When a tracked pool robot turns, its tracks try to walk outward off their end gears. Something must hold them there, at four places.

Distances are from the robot's middle plane:
- The track's outer edge runs at 183.2 mm. On the gear its band lies between 34.5 and 37.5 mm radius, and its lugs reach 41.9 mm.
- The gear ends at 183.7 mm in a hexagon, 11.5 mm across flats and 2 mm long, round the axle.
- A fixed holder stands at 186 mm.
- The pool floor is 42 mm below the axis and must not be touched.
- Behind its face the gear is hollow between 7 and 29 mm radius; air and water must pass through there.
- Side load is about 30 N, when the robot is dragged on the poolside. 67 rpm, sandy water. 120,000 a year.

Only 2.3 mm lies between gear and holder, so this is a flat disc, 2 mm thick, with 0.3 mm left to the holder. The holder keeps it on; it needs no screw or clip.

Its 76 mm diameter reaches just past the track's band, which it has to stop, and ends 4 mm above the floor, inside the lugs. The track runs 0.5 mm away from it and touches only when it wanders.

The hexagonal hole has 0.12 mm of play at the root of the gear's hexagon and, by the draft of both, 0.2 mm at its tip. Disc and track therefore turn together, and sand is not ground between them as it would be against a fixed plate. Acetal is hard and swells little in water. Injection moulding suits the number, with the mould parted at the inner face.

Six 8 mm holes at 24 mm radius open into the gear's hollow, so that the brush behind it floods and drains.

The model, in build123d:

```python
"""Track flange. On the gear's hexagon, shut in by the holder: it keeps the track on the gear."""

import math
from build123d import *

DRAFT = 1
FINE = 0.6  # draft of bosses, bores and teeth
PLAN = Plane.XY
TRACK_BACK = 3
FLANGE_IN, FLANGE_OUT, FLANGE_HEX, FLOOD_D = 183.7, 185.7, 11.5, 8  # the track's outer flange; holes that flood the brush tubes
MODULE = 2.5
PULLEY_TEETH = 16
WHEEL_TEETH = 24
PULLEY_R = MODULE * (PULLEY_TEETH + 2) / 2 + TRACK_BACK / 2  # to the track's pitch line
WHEEL_R = PULLEY_R * WHEEL_TEETH / PULLEY_TEETH


def slope(degrees):
    return math.tan(math.radians(degrees))


def polar(r, degrees, about=(0, 0)):
    return about[0] + r * math.cos(math.radians(degrees)), about[1] + r * math.sin(math.radians(degrees))


def outline(corners, inset=0, z=0, on=PLAN):
    """A closed outline through corners (x, y, radius), moved inward by inset."""
    points = [Vector(x, y, z) for x, y, _ in corners]
    hand = math.copysign(1, sum(a.cross(b).Z for a, b in zip(points, points[1:] + points[:1])))
    turns = []
    for k, (p, (_, _, r)) in enumerate(zip(points, corners)):
        a, b = (p - points[k - 1]).normalized(), (points[(k + 1) % len(points)] - p).normalized()
        angle = math.atan2(a.cross(b).Z, a.dot(b)) * hand
        p += Vector(-a.Y - b.Y, a.X + b.X) * (hand * inset / (1 + a.dot(b)))
        reach = max(r - math.copysign(1, angle) * inset, 0.4) * math.tan(abs(angle) / 2) if r else 0
        turns.append((p - a * reach, a, p + b * reach))
    edges = []
    for (start, way, end), following in zip(turns, turns[1:] + turns[:1]):
        if (end - start).length > 1e-6:
            edges.append(Edge.make_tangent_arc(start, way, end))
        edges.append(Edge.make_line(end, following[0]))
    return Wire(edges).moved(on.location)


def round_end(solid, on, z, radius):
    """The solid with the edges of its face at height z rounded."""
    rim = [e for e in solid.edges() if all(abs(on.to_local_coords(e @ t).Z - z) < 1e-4 for t in (0, 0.5, 1))]
    return solid.fillet(radius, rim) if radius else solid


def prism(corners, z0, z1, draft=0, inset=0, on=PLAN, edge=0):
    """An extrusion from z0, where it has its size, to z1, narrowing by the draft; edge rounds that end."""
    foot = outline(corners, inset, z0, on)
    if draft:
        solid = Solid.make_loft([foot, outline(corners, inset + abs(z1 - z0) * slope(draft), z1, on)], ruled=True)
    else:
        solid = Solid.extrude(Face(foot), on.z_dir * (z1 - z0))
    return round_end(solid, on, z1, edge)


def peg(d, z0, z1, draft=0, at=(0, 0), on=PLAN):
    """A round boss or hole of diameter d at z0, narrowing toward z1 by the draft."""
    seat = Plane(on.from_local_coords((*at, z0)), x_dir=on.x_dir, z_dir=on.z_dir * math.copysign(1, z1 - z0))
    height = abs(z1 - z0)
    if draft:
        return Solid.make_cone(d / 2, d / 2 - height * slope(draft), height, seat)
    return Solid.make_cylinder(d / 2, height, seat)


def around(solid, count, start=0):
    return [solid.rotate(Axis.Z, start + 360 * k / count) for k in range(count)]


def cut(*tools):
    add(list(tools), mode=Mode.SUBTRACT)


def hexagon(across_flats):
    return [(*polar(across_flats / math.sqrt(3), 60 * k), 0) for k in range(6)]


with BuildPart() as flange:
    add(peg(2 * WHEEL_R + 4, FLANGE_IN, FLANGE_OUT, DRAFT))
    cut(prism(hexagon(FLANGE_HEX + 0.1), FLANGE_IN - 1, FLANGE_OUT + 1, -FINE), *around(peg(FLOOD_D, FLANGE_IN - 1, FLANGE_OUT + 1, at=(24, 0)), 6))

result = flange.part
```
